This is the middle of a servo motor's frame, between two end shields. Datum: the motor's axis, with z running back from the machine's face, x sideways, y up.
- Joint faces at z = 12 and z = 121. Each shield enters with a 123 mm register, 6 mm long.
- Four M5 screws an end, at (-58, 35) and its quarter turns, entering 11 mm in front and 10 mm behind.
- Holds a steel stator core, 122.2 mm across, from z = 36 to 91, against 14.3 N m at 105 °C. A 4 mm pin from above at z = 80 clocks it.
- A socket box on top, y = 65: gasket 47 mm square about z = 95, M3 screws at x = ±8.2, an M4 earth screw between them. Leads pass a grommet at z = 107 (10 mm hole, 5 mm wall).
- 16 mm washers lie on the front flange, centred 72.5 mm out on the diagonals.
- Stays within the 130 mm square flange.
- 20,000 a year.

Bore, screw holes and outline all run the full length, so I extrude the section in 6063-T6, saw it and machine only the ends, the bores and the holes. Nothing needs draft.

The core's seat is bored to 122 mm, 0.2 mm under the core, and the housing is shrunk on hot. Aluminium grows more than steel, yet about 0.08 mm of the fit is left at 105 °C, ample for 14.3 N m. Behind the core the bore stays at 120 mm, and that step stops the core at z = 91.

The corner channels are cut back to 64 mm from the axis. The washers reach in to 64.5 mm, so they lie flat, and 3 mm of wall is left round the core. The lobes beside the channels carry the screw holes, 4.2 mm through and tapped M5 for 15 mm at both ends.

The sides have shallow grooves. On top the innermost pair is left out, which keeps a land 47.5 mm wide for the gasket.

The model, in CadQuery:

```python
"""Housing."""

import cadquery as cq

FRAME = 130  # square of flange and housing
FLANGE_T = 12
TIE_X, TIE_Y = -58, 35  # one shield screw; the others follow at quarter turns
HOUSING_END = 121
LOBE, CHANNEL_R = 42, 64  # half width of the housing's flats, and the floor of its corner channels, which clears the 16 mm washers of the M8 flange bolts
GROOVES, GROOVE_W, GROOVE_DEPTH = (19.5, 25, 30.5), 2.5, 2
REGISTER_D = 123
REGISTER_H = 6
HOUSING_BORE = 120  # as extruded
STACK_AT, SHEET, SHEETS = 36, 0.5, 110
STACK = SHEET * SHEETS
STACK_END = STACK_AT + STACK
STATOR_D = 122
LOCK_PIN_D = 4
LOCK_PIN_AT = 80
BOX_AT = 95
BOX_SCREW_XS = (-8.2, 8.2)
LEAD_HOLE_AT, LEAD_HOLE_D = 107, 10

TIES = [(TIE_X, TIE_Y), (-TIE_Y, TIE_X), (-TIE_X, -TIE_Y), (TIE_Y, -TIE_X)]


def body(length):
    """The housing's extrusion: four grooved flats and four corner channels. The top keeps a land for the socket box."""
    base = cq.Workplane("XY", origin=(0, 0, FLANGE_T))
    across = base.rect(FRAME, 2 * LOBE).extrude(length).edges("|Z").fillet(2)
    upright = base.rect(2 * LOBE, FRAME).extrude(length).edges("|Z").fillet(2)
    solid = across.union(upright).union(base.circle(CHANNEL_R).extrude(length))
    for side in range(4):
        grooves = (
            base.pushPoints([(FRAME / 2, s * at) for at in GROOVES[side == 1:] for s in (-1, 1)])
            .rect(2 * GROOVE_DEPTH, GROOVE_W)
            .extrude(length)
            .edges("|Z")
            .fillet(0.8)
        )
        solid = solid.cut(grooves.rotate((0, 0, 0), (0, 0, 1), 90 * side))
    return solid


HOUSING_FRONT_BORE = [
    (REGISTER_D / 2 + 0.6, FLANGE_T),
    (REGISTER_D / 2, FLANGE_T + 1),
    (REGISTER_D / 2, FLANGE_T + REGISTER_H + 1),
    (STATOR_D / 2, FLANGE_T + REGISTER_H + 2),
    (STATOR_D / 2, STACK_END),
    (HOUSING_BORE / 2, STACK_END),
]
HOUSING_REAR_BORE = [
    (REGISTER_D / 2 + 0.6, HOUSING_END),
    (REGISTER_D / 2, HOUSING_END - 1),
    (REGISTER_D / 2, HOUSING_END - REGISTER_H - 0.5),
    (HOUSING_BORE / 2, HOUSING_END - REGISTER_H - 0.5),
]
TIE_TAP, TIE_CORE = 15, 4.2

bore = (
    cq.Workplane("XZ")
    .polyline([(0, FLANGE_T), *HOUSING_FRONT_BORE, *HOUSING_REAR_BORE[::-1], (0, HOUSING_END)])
    .close()
    .revolve(360, (0, 0, 0), (0, 1, 0))
)
housing = body(HOUSING_END - FLANGE_T).cut(bore)

# extruded screw ports, tapped M5 at both ends
front = cq.Workplane("XY", origin=(0, 0, FLANGE_T)).pushPoints(TIES)
rear = cq.Workplane("XY", origin=(0, 0, HOUSING_END)).pushPoints(TIES)
housing = (
    housing.cut(front.circle(TIE_CORE / 2).extrude(HOUSING_END))
    .cut(front.circle(5 / 2).extrude(TIE_TAP))
    .cut(rear.circle(5 / 2).extrude(-TIE_TAP))
)

for x, z, d in [
    *[(x, BOX_AT, 3) for x in BOX_SCREW_XS],
    (0, BOX_AT, 4),
    (0, LOCK_PIN_AT, LOCK_PIN_D),
    (0, LEAD_HOLE_AT, LEAD_HOLE_D),
]:  # all under the socket box
    housing = housing.cut(cq.Workplane("XZ", origin=(x, FRAME / 2, z)).circle(d / 2).extrude(10))

result = housing
```
